At the front of a motor spindle, this part holds the main bearings and shuts out dust. The datum is the motor body's front face, in mm.
- Body: bore 70 H7; four M4 threads at 30 x 82. Air leaves the body's corners, from 23 to 38.5 sideways and 27 to 44 up and down from the axis, and must get past.
- Bearing pair: steel, outside 55, from 20 ahead to 6 behind. It must stay tight and true when 50 K warmer.
- A retainer with a 55 mm pilot, 2.5 long, presses on the pair from behind, with six M3 screws on a 62.5 circle.
- Bearing nut: outside 45, from 20 to 32 ahead.
- Dust ring, turning at 12,000 rpm: outside 34 from 33.5 to 37 ahead, then 46 to 40 ahead. It may not touch.
- Load: 150 N sideways, 69 ahead; 100 N backwards.
- 1,500 a year.

The bearing seat settles the material. Aluminium would open 55 × 11e-6 × 50 = 0.03 mm more than the bearing rings; C45 steel grows with them. The nose is turned, then chromed outside with seat and spigot masked, as chrome 0.01 thick would close the seat by 0.02. Seat and spigot are ground last, in one chucking so that they share an axis.

The spigot is 69.96 and ends 7.9 behind the datum. The retainer's flange then stands 0.6 clear of it, so the screws clamp the bearings and not the nose.

The flange is 8 thick and 80 round, with ears 39 wide reaching 93 across for the M4 screws. A full round flange over those screws would cover about half of each air outlet; this one leaves most of it open. The screw heads sink 4.2 deep.

At the front, bores of 46.3 and 34.3 leave 0.15 round the dust ring, with 0.3 between the step and the ring. Behind them a 49 mm room clears the nut.

The model, in build123d:

```python
"""Nose."""

import math
from build123d import *

EDGE = 0.5
M4_CLEAR = 4.5
BOLT_GRID = (30, 82)  # M4, into the body's front face
BORE = 70
NOSE_D, NOSE_Z, NOSE_CHAMFER, NOSE_BLEND = 76.5, -40, 1.2, 0.8
FLANGE_D, FLANGE_T, FLANGE_EDGE, EAR_W, EAR_SPAN, EAR_R = 80, 8, 0.3, 39, 93, 3
HEAD_BORE, HEAD_DEEP = 8, 4.2
SPIGOT_L, SPIGOT_PLAY = 6, 0.04  # the body's registers close by about 0.02 when the stator is shrunk in
FLINGER_D = 46
FLINGER_HUB = 34
FLINGER_STEP = -37
SEAL_GAP, END_GAP, LIP_T = 0.15, 0.3, 3  # labyrinth
LIP_Z = FLINGER_STEP + END_GAP
NUT_ROOM = 49
FRONT_OD = 55
FRONT_B = 13
FRONT_Z = SPIGOT_L - 2 * FRONT_B
RETAINER_PILOT = 2.5
NOSE_END = SPIGOT_L + RETAINER_PILOT - 0.6  # the retainer still clamps the narrowest pair (0/-0.5)
RETAINER_PCD, RETAINER_SCREWS, RETAINER_DEEP = 62.5, 6, 8  # M3
UP = (Align.CENTER, Align.CENTER, Align.MIN)
CUT = Mode.SUBTRACT
BOLTS = [(p.position.X, p.position.Y) for p in GridLocations(*BOLT_GRID, 2, 2)]
RETAINER_HOLES = [(p.position.X, p.position.Y) for p in PolarLocations(RETAINER_PCD / 2, RETAINER_SCREWS)]


def steps(z, *rows, mode=Mode.ADD):
    """A stepped round from z on: each row is a diameter and where it ends."""
    for d, end in rows:
        with Locations((0, 0, z)):
            Cylinder(d / 2, end - z, align=UP, mode=mode)
        z = end


def rims(piece, *places):
    """The round edges about the axis at each (diameter, z)."""
    return [e for e in piece.edges().filter_by(GeomType.CIRCLE) for d, z in places
            if abs(2 * e.radius - d) < 0.1 and (e.arc_center - Vector(0, 0, z)).length < 0.1]


def eared(d, ear, span):
    """A round flange with an ear above and below, which leaves the ducts open."""
    tangent = math.atan2(span, ear) - math.acos(d / math.hypot(ear, span))
    x, y = d / 2 * math.cos(tangent), d / 2 * math.sin(tangent)
    with BuildSketch() as flange:
        with BuildLine():
            Polyline((x, y), (ear / 2, span / 2), (-ear / 2, span / 2), (-x, y))
            mirror(about=Plane.XZ)
            for side in (1, -1):
                ThreePointArc((side * x, y), (side * d / 2, 0), (side * x, -y))
        make_face()
        corners = flange.vertices().group_by(Axis.Y)
        fillet(corners[0] + corners[-1], EAR_R)
    return flange.sketch


with BuildPart() as nose:
    steps(NOSE_Z, (NOSE_D, 0), (BORE - SPIGOT_PLAY, NOSE_END))
    extrude(eared(FLANGE_D, EAR_W, EAR_SPAN), FLANGE_T, dir=(0, 0, -1))
    chamfer(nose.faces().filter_by(Plane.XY).sort_by(Axis.Z)[1].outer_wire().edges(), FLANGE_EDGE)
    steps(NOSE_Z, (FLINGER_D + 2 * SEAL_GAP, LIP_Z), (FLINGER_HUB + 2 * SEAL_GAP, LIP_Z + LIP_T),
          (NUT_ROOM, FRONT_Z), (FRONT_OD, NOSE_END), mode=CUT)
    chamfer(rims(nose, (NOSE_D, NOSE_Z)), NOSE_CHAMFER)
    fillet(rims(nose, (NOSE_D, -FLANGE_T)), NOSE_BLEND)
    chamfer(rims(nose, (BORE, NOSE_END), (FRONT_OD, NOSE_END)), EDGE)
    with Locations(Plane.XY.reverse().offset(FLANGE_T)), Locations(*BOLTS):
        CounterBoreHole(M4_CLEAR / 2, HEAD_BORE / 2, HEAD_DEEP, FLANGE_T)
    with Locations((0, 0, NOSE_END)), Locations(*RETAINER_HOLES):
        Hole(1.5, RETAINER_DEEP)

result = nose.part
```
